The left front wheel of a robotic mower is sprung, and this bracket holds the upper end of its coil spring, in rain and mud. Measure x rearward from the front axle, y outward from the centre plane, z from the ground.

The spring is 22 mm across, stands upright at (0, 97) and pushes up at z = 165 with as much as 90 N. Two plastic ears of the body take 3.9 mm screws at (±26, 90), with their faces at z = 131. The nose's flank runs from y = 48 at x = −46 to y = 71 at x = 64. The wheel sweeps all beyond y = 133.

Two trim fins are fixed with M3 screws: one on an outward face at y = 118, at x ±13 and z = 158, tilted up by 2 degrees; the other under a plane that rises 18 degrees rearward through z = 146 at x = 0, at (−36.2, 58) and (−33.3, 75). Yearly need: 20,000.

A steady spring load would make a plastic bracket creep, and the fins want metal threads, so it is die-cast in A380, tapped and painted.

The body is a 6 mm plate, roughly triangular, lying on the 18 degree slope that the lower fin needs. Its long edge follows the nose; its point reaches out over the spring. There a cup with walls of about 3 mm takes the spring, with 0.7 mm of play all round at its seat and a bore that widens downward, which serves both as draft and as a lead-in.

The spring's axis lies 7 mm outside the line of the two screws, and the posts' feet bear only some 4 mm inside it. So the bracket tips on the feet's inner edges, and each screw holds 90 × 11 / 4 / 2, or about 120 N, where a straight pull would give 45. Over at least 6 mm of full thread that is under 2 MPa of shear in the plastic ear, which bears it. Two round posts reach from the plate down to the ears. They differ in height because of the slope, so the screws do too.

Two small blocks at the outer edge give the other fin's threads their depth. A window through the plate and a shallow recess lighten it.

The model, in FreeCAD:

```python
"""Left tower, drawn as the right one and mirrored. The front axle lies at x = -211, and outward is -y."""

import FreeCAD as App
import Part
from FreeCAD import Vector
from math import cos, radians, sin, tan

FRONT_X = -211
PITCH = {3: 0.5, 4: 0.7, 6: 1}  # of the threads tapped in metal
UP, DOWN = Vector(0, 0, 1), Vector(0, 0, -1)
SIDES = (-1, 1)
TOWER_Y, TOWER_SCREW = 97, (26, 90)
TOWER_TOP = App.Placement(Vector(FRONT_X, 0, 152), App.Rotation(Vector(0, 1, 0), -18))
TOWER_PLATE, EAR_Z, SPRING_TOP_Z = 6, 131, 165
FENCE = App.Placement(Vector(FRONT_X, 118, 158), App.Rotation(Vector(1, 0, 0), -88))
FIN_SCREW_X, NOSE_FIN_SCREWS = 13, [(-40, 58), (-37, 75)]


def oblong(x0, x1, y0, y1, r=0):
    return [(x0, y0, r), (x1, y0, r), (x1, y1, r), (x0, y1, r)]


def outline(points, z=0):
    """The edges of a closed outline through (x, y, corner radius)."""
    spots, corners, edges = [Vector(x, y, z) for x, y, r in points], [], []
    for k, spot in enumerate(spots):
        r = points[k][2]
        if not r:
            corners.append([spot])
            continue
        back = (spots[k - 1] - spot).normalize()
        on = (spots[(k + 1) % len(spots)] - spot).normalize()
        half = back.getAngle(on) / 2
        middle = (back + on).normalize()
        corners.append([spot + back * (r / tan(half)), spot + middle * (r / sin(half) - r), spot + on * (r / tan(half))])
    for corner, following in zip(corners, corners[1:] + corners[:1]):
        if len(corner) == 3:
            edges.append(Part.Arc(*corner).toShape())
        edges.append(Part.LineSegment(corner[-1], following[0]).toShape())
    return edges


def drafted(points, z0, z1, angle=1, inset=0):
    """A counterclockwise outline at z0, drawn to z1 and narrowing by the draft angle."""
    spots, rings = [Vector(x, y, 0) for x, y, r in points], []
    for z in (z0, z1):
        shift = inset / cos(radians(angle)) + abs(z - z0) * tan(radians(angle))
        ring = []
        for k, (x, y, r) in enumerate(points):
            before = (spots[k] - spots[k - 1]).normalize()
            after = (spots[(k + 1) % len(spots)] - spots[k]).normalize()
            turn = before.cross(after).z
            move = (after - before) * (shift / turn)
            radius = r and r - (inset if turn > 0 else -inset)
            ring.append((x + move.x, y + move.y, radius))
        rings.append(outline(ring, z))

    faces = [Part.Face(Part.Wire(ring)) for ring in rings]
    for a, b in zip(*rings):
        if isinstance(a.Curve, Part.Circle):
            faces.append(a.extrude(b.Curve.Center - a.Curve.Center))
        else:
            p, q = [v.Point for v in a.Vertexes]
            s, t = [v.Point for v in b.Vertexes]
            faces.append(Part.Face(Part.makePolygon([p, q, t, s, p])))
    solid = Part.Solid(Part.Shell(faces))
    if solid.Volume < 0:
        solid.reverse()
    if not solid.isValid():
        solid.fix(1e-7, 1e-7, 1e-7)
    return solid


def peg(at, d, length, way=UP, draft=1):
    """A round pin or hole, d across at its start, that narrows by the draft angle."""
    return Part.makeCone(d / 2, d / 2 - length * tan(radians(draft)), length, at, way)


def turned(profile):
    """A solid of revolution about z, from (radius, z)."""
    points = [Vector(r, 0, z) for r, z in profile]
    return Part.Face(Part.makePolygon(points + points[:1])).revolve(Vector(0, 0, 0), UP, 360)


def tapped(threads):
    """Threads given as (mouth, size, depth, way), each with the tap drill's hole, which runs on two pitches."""
    holes = []
    for at, size, depth, way in threads:
        core, deep = (size - PITCH[size]) / 2, depth + 2 * PITCH[size]
        hole = turned([(0, 0), (size / 2, 0), (size / 2, depth), (core, depth), (core, deep), (0, deep + 0.6 * core)])
        holes.append(hole.transformed(App.Placement(at, App.Rotation(UP, way)).toMatrix()))
    return holes


def offset(plane, distance):
    return plane * App.Placement(Vector(0, 0, distance), App.Rotation())


def normal(plane):
    return plane.Rotation.multVec(UP)


def behind(plane, size=500):
    box = Part.makeBox(2 * size, 2 * size, size, Vector(-size, -size, -size))
    return box.transformed(plane.toMatrix())


def on_plane(plane, x, y):
    """The point of a sloping plane that lies over (x, y)."""
    n, o = normal(plane), plane.Base
    return Vector(x, y, o.z - (n.x * (x - o.x) + n.y * (y - o.y)) / n.z)


TOWER_PLAN = [(-257, 49, 1.5), (-147, 73, 1.5), (-178, 97, 6), (-193, 117.5, 3), (-229, 117.5, 3), (-244, 97, 6)]
TOWER_UNDER = offset(TOWER_TOP, -TOWER_PLATE)
TOWER_THREADS = [(FENCE.multVec(Vector(s * FIN_SCREW_X, 0, 0)), 3, 7.5, normal(FENCE) * -1) for s in SIDES]
TOWER_THREADS += [(TOWER_UNDER.multVec(Vector(x, y, 0)), 3, TOWER_PLATE + 1, normal(TOWER_UNDER)) for x, y in NOSE_FIN_SCREWS]


def make_tower_right():
    def cup(z):
        return Vector(FRONT_X, TOWER_Y, z)

    seats = [on_plane(TOWER_UNDER, FRONT_X + s * TOWER_SCREW[0], TOWER_SCREW[1]) + Vector(0, 0, 5.5) for s in SIDES]

    tower = drafted(TOWER_PLAN, 130, 180, 2, inset=-0.5).common(behind(TOWER_TOP))
    tower = tower.fuse(peg(cup(138), 31.6, 32, UP, 2).fuse(peg(cup(170), 29.4, 2, UP, 50)))
    tower = tower.fuse(drafted(oblong(FRONT_X - 12, FRONT_X + 12, TOWER_Y - 5.5, TOWER_Y + 5.5, 4.5), 169, 179, 8))
    tower = tower.fuse([drafted(oblong(x - 4.4, x + 4.4, 99, 125), 138, 162, 2).common(behind(FENCE))
                        for x in (FRONT_X - FIN_SCREW_X, FRONT_X + FIN_SCREW_X)])
    tower = tower.cut(behind(TOWER_UNDER))
    tower = tower.fuse([peg(Vector(p.x, p.y, EAR_Z), 9, p.z - EAR_Z - 2.5, UP, -2) for p in seats])
    tower = tower.cut([
        peg(cup(SPRING_TOP_Z), 23.4, 30, DOWN, -2),
        drafted(oblong(FRONT_X - 8.4, FRONT_X + 8.4, TOWER_Y - 2.6, TOWER_Y + 2.6, 2), SPRING_TOP_Z, 176, 4),
    ])
    tower = tower.cut([
        drafted([(-196, 66.5, 2), (-160, 74.5, 1.5), (-176, 82, 3), (-196, 79, 2)], 180, 140, 2, inset=-0.6),
        drafted([(-246, 56, 2), (-202, 65.5, 2), (-202, 77, 2), (-232, 80, 3)], 170, 130, 3, inset=-1).cut(behind(offset(TOWER_TOP, -2))),
    ])
    tower = tower.cut([h for p in seats for h in (peg(p, 8.2, 6, UP, -4), peg(p + Vector(0, 0, 1), 5.2, 32, DOWN, 0.8))])
    tower = tower.cut(tapped(TOWER_THREADS))
    return tower.removeSplitter()


piece = make_tower_right()

result = piece.mirror(Vector(0, 0, 0), Vector(0, 1, 0))
Part.show(result)
```
